- Task: pull a nest of springs together as a robot's arm leans out, and so carry part of the arm's weight.
- Datum: the face of the spring plate on the side of the springs. The plate is 22 mm thick behind it, with a 37 mm hole, and is held by an M36×3 lock nut 31 mm high.
- At the other end, 535 mm from the datum, stands the face of an eye with an M36×3 thread 45 mm deep.
- A bronze guide and a wiper, both for a 50 mm rod, run over the length between 252 and 527 mm.
- Pull: 6 to 29 kN in every work cycle, with no push.
- Oil mist and press-shop dust; 800 a year.

The load is a pulsating pull, so the thread ends matter most. Each M36 thread finishes in a relief 31.5 mm across and 6 mm wide. This is the weakest section: 29,000 N / 779 mm² = 37 MPa, low enough for endless cycles in 42CrMo4.

The guide and wiper set the shank at 50 mm. It is ground to 49.95 mm and hard-chromed, because dust under the wiper would score bare steel and then wear the bronze.

The shank runs 535 mm from shoulder to shoulder. One shoulder locates the spring plate and the other the eye, so the working length needs no setting.

The rear thread is 56 mm long: 22 mm of plate, 31 mm of nut and 3 mm to spare. The front one is 40 mm and stops short of the bottom of the eye's thread. Both ends are turned on ground bar, with 2 mm chamfers that lead the rod through its guide.

CAD program (CadQuery, mm):

```python
"""Balancer rod."""

import cadquery as cq

SHOULDER_X, SHOULDER_Z = -350, 750
LINK_LEAN = 22
PLAY = 0.05
PIVOT_X = 370
PIVOT_Z = 595
BALANCER_Y = 350
CRANK = (196, -42)  # the rod's pin on the link arm
BARREL_FRONT = 390
BARREL_HEAD = 20
SPRING_L = 460
ROD_D = 50
ROD_THREAD = 36
EYE_SHANK = 110

LINK = cq.Location((SHOULDER_X, 0, SHOULDER_Z), (0, 1, 0), LINK_LEAN)
CRANK_PIN = cq.Vector((LINK * cq.Location((CRANK[0], BALANCER_Y, CRANK[1]))).toTuple()[0])
PIVOT = cq.Vector(PIVOT_X, BALANCER_Y, PIVOT_Z)
BALANCER_L = (CRANK_PIN - PIVOT).Length

PISTON_Z = BARREL_FRONT - BARREL_HEAD - SPRING_L
ROD_L, ROD_TAIL, ROD_NOSE = int(BALANCER_L) - EYE_SHANK - PISTON_Z, 56, 40  # between its shoulders
ROD_RELIEF = (ROD_THREAD - 4.5, 6)

lead = 2
thread_r, rod_r = ROD_THREAD / 2, (ROD_D - PLAY) / 2

piece = (
    cq.Workplane("XZ")
    .polyline([
        (0, -ROD_TAIL),
        (thread_r - lead, -ROD_TAIL),
        (thread_r, -ROD_TAIL + lead),
        (thread_r, 0),
        (rod_r - lead, 0),
        (rod_r, lead),
        (rod_r, ROD_L - lead),
        (rod_r - lead, ROD_L),
        (thread_r, ROD_L),
        (thread_r, ROD_L + ROD_NOSE - lead),
        (thread_r - lead, ROD_L + ROD_NOSE),
        (0, ROD_L + ROD_NOSE),
    ])
    .close()
    .revolve(360, (0, 0), (0, 1))
)

for z in (-ROD_RELIEF[1], ROD_L):  # thread reliefs
    relief = (
        cq.Workplane("XY", origin=(0, 0, z))
        .circle(thread_r + 1)
        .circle(ROD_RELIEF[0] / 2)
        .extrude(ROD_RELIEF[1])
    )
    piece = piece.cut(relief)

result = piece
```
